A full tool chest, 470 N, may be lifted by one folding handle in the middle of its lid. The lid is only 1 mm sheet. Design a part to go between handle and lid that spreads the pull over the lid and gives the handle a place to lie.

Sizes are from the handle's centre. The lid's top measures 510 by 267, including 12 mm rounded edges at front and rear. Its flat part reaches 124 to the front and 120 to the rear. Two brackets, 14 wide and 44 long, hold the handle at 55 mm to left and right. Each has two 4 mm rivets, 14 before and behind the centre, which go right through to the lid.

The handle can fold to the front or the rear. Lying down it reaches 72.5 to each side and 58 forward or back. The chest is washed and coated with this part in place, so no liquid may stay trapped. Yearly need: 25,000.

Sheet gets its stiffness from depth, so I press a raised frame round a well. With the lid below it, the frame forms a closed hollow section. The part is 0.8 mm DC01, blanked, pressed, trimmed and pierced, then spot welded to the lid round its rim and in the well.

Measured to the sharp corners of its bends, the well's floor is 148 x 128, which takes the folded handle either way. The brackets sit on this floor, so their rivets clamp bed and lid directly together.

The frame rises 7 mm. Outside, the part measures 224 x 240, with a flat rim about 11 wide for the welds. It is longest from front to rear because the lid's upright walls are there to take the load. The walls slope at 45 degrees and the bends are rounded, which suits a single pressing.

Spot welds in 0.8 mm sheet want about 11 mm of flat overlap. The rim is therefore 13 wide, measured to the sharp corner, of which the bend takes nearly 2; a rim of 9 would leave only 7 flat. The part ends 120 behind the centre, where the lid's flat part ends. At 122, the rim's last 2 mm would hang over the lid's rounded edge.

Two 4.3 mm holes, 90 mm before and behind the centre, let the wash out of the hollow frame. They are in the frame's top, so the chest must be drained with the lid's top facing straight down; upright, the frame would stay full. At 90 mm they stay clear of the frame's outer bend, which begins at 98. Four more take the brackets' rivets.

The model, in FreeCAD:

```python
"""Handle bed. Its raised frame takes the top handle's load out to the lid's front and back."""

import FreeCAD as App
import Part
from FreeCAD import Vector

T = 0.8
RIVET_HOLE = 4.3
BED_X, BED_Y, BED_RIM, BED_H, WELL_X, WELL_Y = 112, 120, 13, 7, 74, 64  # pressed bed, in whose well the top handle lies
BED_DRAINS = [(0, s * (BED_Y - 30)) for s in (-1, 1)]  # for the wash before coating
SADDLE_X, SADDLE_RIVET = 55, 14
SADDLE_HOLES = [(x, y) for x in (-SADDLE_X, SADDLE_X) for y in (-SADDLE_RIVET, SADDLE_RIVET)]


def rounded_block(x, y, r, z, h):
    block = Part.makeBox(x, y, h, Vector(-x / 2, -y / 2, z))
    return block.makeFillet(r, [e for e in block.Edges if e.BoundBox.ZLength > 0.1])


def pressed(punch, t):
    """The sheet that lies over a punch."""
    solid = punch.Solids[0]
    bottom = min(solid.Faces, key=lambda f: f.CenterOfMass.z)
    return solid.makeThickness([bottom], t, 0.0001, True)


def bed_punch():
    # the 45 degree flanks are chamfers as high as the frame
    frame = rounded_block(2 * (BED_X - BED_RIM), 2 * (BED_Y - BED_RIM), 30, -5, BED_H + 5)
    frame = frame.makeChamfer(BED_H, [e for e in frame.Edges if e.BoundBox.ZMin > BED_H - 0.1])
    well = rounded_block(2 * (WELL_X + BED_H), 2 * (WELL_Y + BED_H), 10 + BED_H, 0, 2 * BED_H)
    well = well.makeChamfer(BED_H, [e for e in well.Edges if e.BoundBox.ZMax < 0.1])
    x, y = 2 * BED_X + 20, 2 * BED_Y + 20
    punch = Part.makeBox(x, y, 10, Vector(-x / 2, -y / 2, -10)).fuse(frame).cut(well)
    bends = App.BoundBox(-BED_X, -BED_Y, -1, BED_X, BED_Y, BED_H + 1)
    return punch.makeFillet(
        4,
        [e for e in punch.Edges if e.BoundBox.ZLength < 0.1 and bends.isInside(e.CenterOfMass)],
    )


outline = rounded_block(2 * BED_X, 2 * BED_Y, 30 + BED_RIM, 0, 2 * BED_H)
holes = [
    Part.makeCylinder(RIVET_HOLE / 2, 2 * BED_H, Vector(x, y, 0))
    for x, y in SADDLE_HOLES + BED_DRAINS
]

result = pressed(bed_punch(), T).common(outline).cut(holes)
Part.show(result)
```
